- Joins a leaning leg tube to the underside of a drone's hub plate. Datum: the middle of the face on the plate; X points the way the leg leans.
- Plate: M3 clearance holes on a 21 mm square. Bolt heads, 5.7 mm across, sit on the part's far side.
- Leg: tube, 16 mm outside, leaning 22° from the plate's normal. Its end is square and stops 9.5 mm from the plate, measured at X 0. It is reamed to 14.6 mm for 24 mm.
- An M3 bolt crosses the tube 12 mm from that end, square to the lean.
- Landing load: 112.5 N, with 10.9 N m tilting the leg further outward.
- The leg has to come off for repair.
- 200 a year; wet grass.

The tilting moment has to get from a thin tube into a thin plate. A spigot inside the tube does this without widening the leg: 14.5 mm in diameter and 22 mm long. A 9 mm bore lightens it. At its root the section modulus is 255 mm³, so 10.9 N m gives 43 MPa, low for 6061-T6.

The tube's end bears on a boss that is cut square to the leg. Seen from below the boss is egg-shaped, narrower toward the lean, because a full round one would crowd the two outer bolt heads. The base is 35 mm square and 3 mm thick, which spreads the moment over the plate.

The cross bolt's hole lies on the neutral axis of the lean, where it costs little strength. I mill base and boss upright and the spigot on an angle plate, so the 22° comes from the fixture.

The model, in FreeCAD:

```python
"""Strut flange. Spigot up, leaning toward +X. Origin in the middle of the face that bears on the bottom plate."""

import math
import FreeCAD as App
import Part
from FreeCAD import Vector

m3_clear = 3.2
tube_bolt_hole = 3.4
lead_in = 0.5
edge_break = 0.3
leg_lean = 22
flange_size = 35
flange_corner = 8
flange_thickness = 3
flange_screw_pitch = 21
boss_radius = 9.5
boss_tail = (8, 7.5)  # centre and radius of its end under the strut
boss_height = 9.5  # at the strut's axis
spigot_d = 14.5
spigot_length = 22
spigot_bore = (9, 28)  # diameter and depth
spigot_bolt = 12  # from the strut's end on the boss
lean_sin, lean_cos = math.sin(math.radians(leg_lean)), math.cos(math.radians(leg_lean))


def pairs(places, span):
    """Two points, span apart in Y, at each X in places."""
    return [(x, side * span / 2) for x in places for side in (1, -1)]


def corners(width, height, centre=(0, 0)):
    """The four corners of a hole pattern."""
    return [(centre[0] + x, centre[1] + y) for x, y in pairs((width / 2, -width / 2), height)]


flange_holes = corners(flange_screw_pitch, flange_screw_pitch)
spigot_base = Vector(0, 0, boss_height)
spigot_axis = Vector(lean_sin, 0, lean_cos)
spigot_end = spigot_base + spigot_axis * spigot_length


def boss_outline():
    """The egg-shaped boss of a strut flange, which leaves room for the outer screw heads."""
    tail_x, tail_radius = boss_tail
    nx = (boss_radius - tail_radius) / tail_x
    ny = math.sqrt(1 - nx**2)
    head = Vector(boss_radius * nx, boss_radius * ny, 0)
    tail = Vector(tail_x + tail_radius * nx, tail_radius * ny, 0)
    head_low, tail_low = Vector(head.x, -head.y, 0), Vector(tail.x, -tail.y, 0)
    edges = [
        Part.Arc(head, Vector(-boss_radius, 0, 0), head_low).toShape(),
        Part.LineSegment(head_low, tail_low).toShape(),
        Part.Arc(tail_low, Vector(tail_x + tail_radius, 0, 0), tail).toShape(),
        Part.LineSegment(tail, head).toShape(),
    ]
    return Part.Face(Part.Wire(edges))


flange = Part.makeBox(flange_size, flange_size, flange_thickness, Vector(-flange_size / 2, -flange_size / 2, 0))
flange = flange.makeFillet(flange_corner, [e for e in flange.Edges if e.BoundBox.ZLength > flange_thickness / 2])
flange = flange.makeChamfer(edge_break, [e for e in flange.Edges if e.BoundBox.ZMin > flange_thickness / 2])
for x, y in flange_holes:
    flange = flange.cut(Part.makeCylinder(m3_clear / 2, flange_thickness + 2, Vector(x, y, -1)))

# The boss is cut square to the strut, whose end bears on it
boss = boss_outline().extrude(Vector(0, 0, 2 * boss_height))
boss = boss.cut(Part.makeCylinder(flange_size, flange_size, spigot_base, spigot_axis))

spigot = Part.makeCylinder(spigot_d / 2, spigot_length, spigot_base, spigot_axis)
spigot = spigot.makeChamfer(lead_in, [e for e in spigot.Edges if (e.CenterOfMass - spigot_end).Length < 0.01])

flange = flange.fuse(boss).removeSplitter()
flange = flange.fuse(spigot).removeSplitter()

bore = Part.makeCylinder(spigot_bore[0] / 2, spigot_bore[1], spigot_end, spigot_axis * -1)
bolt_start = spigot_base + spigot_axis * spigot_bolt - Vector(0, flange_size / 2, 0)
bolt_hole = Part.makeCylinder(tube_bolt_hole / 2, flange_size, bolt_start, Vector(0, 1, 0))

result = flange.cut(bore).cut(bolt_hole)
Part.show(result)
```
